The wearer's side of a joint drive has to be closed against fingers; twenty are needed a year, for left and right joints alike. Measure from the joint's axis and the frame plate's inner face. The outer cover is round at 51 mm about the axis, runs straight to a square end at 116 mm, has 2.5 mm walls and stops 35 mm below the plate. Its arm slot, 25 to 35 mm below the plate, runs on along one flank or the other to 59 mm from the axis. Its square end has an opening 74.8 mm wide, of which an 8 mm thick tongue under the plate fills only the top. The tongue belongs to an end block, which stands 1 mm outside the square end and hides its middle to 29 mm or more below the plate. The plate has 3.4 mm holes at 50 and 94 mm, 42 mm to each side. A 6.5 mm cable, already connected, leaves through the square end 36.75 mm down, in a grommet for a 9 mm hole. The circuit board's screws reach 43.3 mm down; a leg shell passes at 51 mm.

This cover is a shallow tray with tall features inside, and only twenty are made a year, so I print it in PA12 powder. The skin is 2.5 mm thick and its outer face lies 48 mm below the plate: about 2 mm clear of the board's screws inside and 3 mm clear of the leg shell outside.

Four 9 mm columns rise to the plate and take heat-set M3 inserts. Screws from the other cover pass through the plate into them, so one set holds both halves.

Two lips stand 4.5 mm past the seam and centre the outer cover. Two ribs rise to 23.5 mm below the plate and close the slot's straight end. There is one on each flank, so the part fits either side.

A tab at the square end fills the opening under the tongue. An 8 mm notch runs down it to the grommet's hole, and the cover slides on over the connected cable.

The model, in build123d:

```python
"""Inner cover."""

import math
from build123d import *

def both_sides(*spots):
    return [(x, s * y) for x, y in spots for s in (1, -1)]


COVER_R, COVER_END, COVER_HALF, COVER_WALL = 51, 116, 48, 2.5
COVER_CORNER = 9
INNER_EDGE = 5
SEAM_Z = -35
SLOT_W = 10
RIB_X, RIB_Y, RIB_T, LIP_X, LIP_L = (35, 61), 38.8, 2, 76, 24  # ribs shut the slot's straight end, and lips locate the outer cover
COVER_SCREWS = both_sides((50, 42), (94, 42))
COVER_BOSS = 9
GROMMET_D = 9
GROMMET_NOTCH = 8
CABLE_D = 6.5
POST_L = 40
GROMMET_Z = CABLE_D / 2 - POST_L
TONGUE_T = 8
BLOCK_HALF = 37
ON = (Align.CENTER, Align.CENTER, Align.MIN)


def level(z):
    return Plane.XY.offset(z)


def holes(spots, d, z0, z1):
    with Locations(*((x, y, min(z0, z1)) for x, y in spots)):
        Cylinder(d / 2, abs(z1 - z0), align=ON, mode=Mode.SUBTRACT)


def cross_hole(at, along, d, depth):
    with Locations(Plane(at, z_dir=along)):
        Cylinder(d / 2, depth, align=ON, mode=Mode.SUBTRACT)


def unit_outline(radius, end, corner, z):
    """Round about the joint, square at the motor."""
    with BuildSketch(level(z)) as sketch:
        Circle(radius)
        Rectangle(end, 2 * radius, align=(Align.MIN, Align.CENTER))
        fillet(sketch.vertices().group_by(Axis.X)[-1], corner)
    return sketch.sketch


def cover_half(inset, top, edge):
    """The covers' skin from the seam to one face, or the room inside it."""
    with BuildPart() as skin:
        extrude(unit_outline(COVER_R - inset, COVER_END - inset, COVER_CORNER + 1 - inset, SEAM_Z), top - math.copysign(inset, top) - SEAM_Z)
        fillet(skin.edges().group_by(Axis.Z)[-1 if top > 0 else 0], edge - inset)
    return skin.part


def cover_bosses(z):
    with BuildSketch(level(z)) as sketch:
        with Locations(*COVER_SCREWS):
            Circle(COVER_BOSS / 2)
    return sketch.sketch


with BuildPart() as cover:
    add(cover_half(0, -COVER_HALF, INNER_EDGE))
    add(cover_half(COVER_WALL, -COVER_HALF, INNER_EDGE), mode=Mode.SUBTRACT)
    extrude(cover_bosses(0), 1.5 - COVER_HALF)
    holes(COVER_SCREWS, 4, 0, -10)  # heat-set inserts M3
    with Locations((COVER_END - COVER_WALL / 2, 0, SEAM_Z)):  # this tab shuts the outer cover's gate
        Box(COVER_WALL, 2 * BLOCK_HALF, -TONGUE_T - 0.4 - SEAM_Z, align=ON)
    for x, y in both_sides((LIP_X, COVER_R - COVER_WALL - 1.3)):
        with Locations((x, y, 1.5 - COVER_HALF)):
            Box(LIP_L, RIB_T, COVER_HALF + SEAM_Z + 3, align=ON)
        with Locations((x, y + math.copysign(1, y), 3 - COVER_HALF)):
            Box(LIP_L, RIB_T, COVER_HALF + SEAM_Z - 3, align=ON)
    with Locations(*((x, y, 1.5 - COVER_HALF) for x, y in both_sides((sum(RIB_X) / 2, RIB_Y)))):
        Box(RIB_X[1] - RIB_X[0], RIB_T, COVER_HALF + SEAM_Z + SLOT_W, align=ON)
    cross_hole((COVER_END, 0, GROMMET_Z), (-1, 0, 0), GROMMET_D, COVER_WALL)
    with Locations((COVER_END, 0, GROMMET_Z)):  # the cover slides over the harness; the end block hides this notch
        Box(2 * COVER_WALL + 1, GROMMET_NOTCH, -GROMMET_Z, align=ON, mode=Mode.SUBTRACT)

result = cover.part
```
